- Ties together the front ends of a bench robot's two side members and passes the front feet's load into them.
- Datum: machine centre line, bench top, and the side members' front ends.
- Side members: M5 threads 165 mm each side of centre, 38 and 98 mm high.
- Foot pads bolt to the front face: M4 threads at 133 and 145 mm from centre, 24.5 mm high. Each foot pushes up with 200 N at most, 26 mm ahead of the datum ends.
- Console end caps lie 174 mm from centre. Their M4 screws enter sideways, 5 mm ahead of the datum ends, 55 and 112 mm high.
- Console top wall: underside 122 mm high. Floor sheet: top 18.5 mm high.
- The floor sheet is raised from below, already wired. Its leads cross here within 122 mm of centre, up to 80 mm high.
- A hexagon key must reach a screw behind, on centre, 110 mm high.
- 300 a year.

The wired floor sheet decides the shape. A closed frame would trap its leads, so this is an arch, open below: 248 mm wide inside, with its top 100 mm above the bench. That clears leads 122 mm from centre by 2 mm.

It is milled from 10 mm 6061 plate and anodised. The plate's middle then lies 5 mm ahead of the side members, where the end caps' M4 screws enter, with 3 mm of metal on each side of the thread.

The legs are 50 mm wide, enough for the M5 holes and the foot pads' screws side by side. A foot's 200 N acts 26 mm ahead, so 5.2 N m; across M5 screws 60 mm apart that is 87 N.

The top bar is 21.5 mm high and stops 0.5 mm under the console. A 7 mm hole in it passes the key. The arch's corners have 10 mm radius, which a stout cutter can follow.

The part in build123d (millimetres):

```python
"""Front frame. x is measured from the machine's centre line, z from the bench top; y runs to the back, and the side members' front ends lie at y = 70."""

from functools import cache
from build123d import *

PITCH = {2.5: 0.45, 3: 0.5, 4: 0.7, 5: 0.8, 8: 1.25}
CLEAR = {2.5: 2.9, 3: 3.4, 4: 4.5, 5: 5.5, 8: 9}
KEY_HOLE = 7
SHEET = 1.5
BASE_W = 364
BASE_FRONT = 70
FOOT_H = 17
HALF = BASE_W / 2
DECK_Z, DECK_T = 125, 10
DECK_UNDER = DECK_Z - DECK_T
PAN_TOP = FOOT_H + SHEET
FRAME_X, FRAME_Z = 165, (38, 98)  # screws into the side members' webs
FRONT_T = 10
CAP_T = 8
CONSOLE_HALF = HALF - CAP_T
CONSOLE_WALL = 3
FRONT_ARCH = (248, 100)  # width and top of the front frame's opening
FRAME_END_SCREWS = [(BASE_FRONT - FRONT_T / 2, z) for z in (55, 112)]
FOOT_BLOCK, FOOT_BLOCK_X, FOOT_SCREW_X = (24, 25, 12), 139, 6  # carries a front foot's load to the frame
TENSION_T = 10
RIGHT = (1, 0, 0)
BACK = (0, 1, 0)
FRONT = (0, -1, 0)
CUT = Mode.SUBTRACT
FROM_BASE = (Align.CENTER, Align.CENTER, Align.MIN)


def facing(point, way):
    """A place at point whose z runs along way."""
    return Location(Plane(point, z_dir=way))


def block(x0, x1, y0, y1, z0, z1, mode=Mode.ADD):
    with Locations(((x0 + x1) / 2, (y0 + y1) / 2, (z0 + z1) / 2)):
        Box(abs(x1 - x0), abs(y1 - y0), abs(z1 - z0), mode=mode)


def boss(points, way, d, length, mode=Mode.ADD):
    with Locations(*[facing(p, way) for p in points]):
        Cylinder(d / 2, length, align=FROM_BASE, mode=mode)


def drill(points, way, d, depth):
    boss(points, way, d, depth, CUT)


def tap(points, way, m, depth):
    """Blind threads; the tap drill goes two pitches deeper."""
    drill(points, way, m, depth)
    drill(points, way, m - PITCH[m], depth + 2 * PITCH[m])


def window(plane, points, w, h, r, depth):
    """Rounded openings, cut against the plane's normal."""
    with BuildSketch(plane) as shape:
        with Locations(*points):
            SlotOverall(max(w, h), min(w, h), rotation=90 * (h > w)) if 2 * r >= min(w, h) else RectangleRounded(w, h, r)
    extrude(shape.sketch, -depth, dir=plane.z_dir, mode=CUT)


def front_at(y):
    """The plane at y that faces the operator, with x and z as its axes."""
    return Plane((0, y, 0), RIGHT, FRONT)


FOOT_BLOCK_SCREWS = [(side * FOOT_BLOCK_X + k * FOOT_SCREW_X, PAN_TOP + FOOT_BLOCK[2] / 2) for side in (-1, 1) for k in (-1, 1)]


@cache
def make_front_frame():
    """An arch, open below: the floor sheet goes in and comes out with its leads in place."""
    y, (wide, top) = BASE_FRONT - FRONT_T, FRONT_ARCH
    with BuildPart() as frame:
        block(-CONSOLE_HALF, CONSOLE_HALF, y, BASE_FRONT, PAN_TOP, DECK_Z - CONSOLE_WALL - 0.5)
        window(front_at(y), [(0, top / 2)], wide, top, 10, FRONT_T)
        drill([(x, y, z) for x in (-FRAME_X, FRAME_X) for z in FRAME_Z], BACK, CLEAR[5], FRONT_T)
        drill([(x, y, z) for x, z in FOOT_BLOCK_SCREWS], BACK, CLEAR[4], FRONT_T)
        drill([(0, y, DECK_UNDER - TENSION_T / 2)], BACK, KEY_HOLE, FRONT_T)  # to the Y belt's tension screw
        for side in (-1, 1):
            tap([(side * CONSOLE_HALF, *p) for p in FRAME_END_SCREWS], (-side, 0, 0), 4, 10)
    return frame.part


result = make_front_frame()
```
